At the head of a welded steel column, this piece receives the plate from which a hand-cranked lift hangs down inside. From the column's centre, the tube below measures 142 mm in x and 246 mm in y outside, with a 3.42 mm wall; the lift's plate above is 180 x 276 mm and brings six M6 screws at x ±81, y 0 and ±123, which stand 9.5 mm out of its underside. The lift must pass down through the middle in one piece, reaching 65 mm out in x and 112.5 mm in y, and it loads the joint with 360 N and a moment of 50 N m about x; the yearly need is 100.

The piece is a frame: open enough for the lift, wide enough for the tube and the screws. I laser-cut it from 9.53 mm S235 plate, which welds readily to the column.

The opening is 132 x 230 mm, so the lift passes with 1 mm to spare in x and 2.5 mm in y. It is also smaller than the tube's inside of 135.2 x 239.2 mm, so the tube's wall meets metal all round.

Outside, the frame matches the lift's plate at 180 x 276 mm. That leaves a ledge of 19 mm at the sides and 15 mm at the ends for the weld.

The six M6 threads go right through, 10 mm outside the tube's side faces, so the tap runs free. The screws fill the full thickness, about 1.6 diameters. The moment puts only 50 / 0.246 = 200 N on the pair at one end.

The part in CadQuery (millimetres):

```python
"""Top flange."""

import cadquery as cq

FLANGE_W, FLANGE_L, FLANGE_T, WELL_W, WELL_L = 180, 276, 9.53, 132, 230
FLANGE_BOLTS = [(x, y) for x in (-81, 81) for y in (-123, 0, 123)]


def slab(length, width, height, radius):
    """A rectangle with round corners, standing on the XY plane."""
    return cq.Workplane("XY").rect(length, width).extrude(height).edges("|Z").fillet(radius)


hole = 6

flange = (
    slab(FLANGE_W, FLANGE_L, FLANGE_T, 2)
    .cut(slab(WELL_W, WELL_L, FLANGE_T, 6))
    .cut(cq.Workplane("XY").pushPoints(FLANGE_BOLTS).circle(hole / 2).extrude(FLANGE_T))
)

result = flange
```
